Where a pool cleaner's hose stem leaves the hood, a retainer has to keep the hood from lifting off and still let the stem turn. The stem is 38 mm across, with a groove 0.5 mm deep and 2.4 mm high that starts 0.5 mm above the hood's collar; the collar's bore is 39.2 mm and its outside 47.5 mm. The retainer comes on from above, over a part of the stem 38.6 mm across whose top end is chamfered to 36.3 mm, and the hose's cuff begins 17 mm above the collar. An upward push of 50 N may reach it, the owner takes it off by hand to clean the head, and the pool water is chlorinated. Plan for 30,000 a year.

A ring that springs into the groove needs no tool. It is split by a 3 mm gap and moulded in acetal, which opens many times without taking a set.

Its inner lip is 37.1 mm across and must pass 38.6 mm. Opening by 1.5 mm strains the 2.45 mm section by about 0.2%, or 6 MPa if it bends evenly, and perhaps twice that opposite the split. The lip's underside is a cone 38.1 mm across at its mouth, which starts on the stem's chamfer, so a push from above opens the ring.

The outside is 42 mm, which overlaps the collar by 1.4 mm all round its bore and stays inside its rim. In the groove the lip bears on 0.45 mm all round, about 50 mm², so 50 N is 1 MPa. The 0.5 mm above the collar stays free, and the clip turns with the stem without rubbing. The upper edge is rounded 0.8 mm for the fingers.

CAD program (build123d, mm):

```python
"""Centre clip. A split ring that springs into the stem's groove; the split is at +X. z = 0 is its underside, 0.5 mm above the hood's collar."""

from build123d import *

COLLAR_Z = 134
STEM_D = 38
CLIP_D, CLIP_H, CLIP_GAP, GROOVE = 42, 3.9, 3, 0.5
CLIP_Z = COLLAR_Z + 0.5
GROOVE_Z = (CLIP_Z, CLIP_Z + 2.4)

bore, lip = STEM_D / 2 + 0.05, STEM_D / 2 - GROOVE + 0.05
with BuildPart() as clip:
    with BuildSketch(Plane.XZ):
        Polygon((bore, 0), (CLIP_D / 2, 0), (CLIP_D / 2 - 0.1, CLIP_H), (bore, CLIP_H), (bore, GROOVE_Z[1] - CLIP_Z - 0.1), (lip, GROOVE_Z[1] - CLIP_Z - 0.1), (lip, 1.2), align=None)
    revolve(axis=Axis.Z)
    fillet(clip.faces().sort_by(Axis.Z)[-1].outer_wire().edges(), 0.8)
    Box(CLIP_D, CLIP_GAP, 3 * CLIP_H, align=(Align.MIN, Align.CENTER, Align.CENTER), mode=Mode.SUBTRACT)

result = clip.part
```
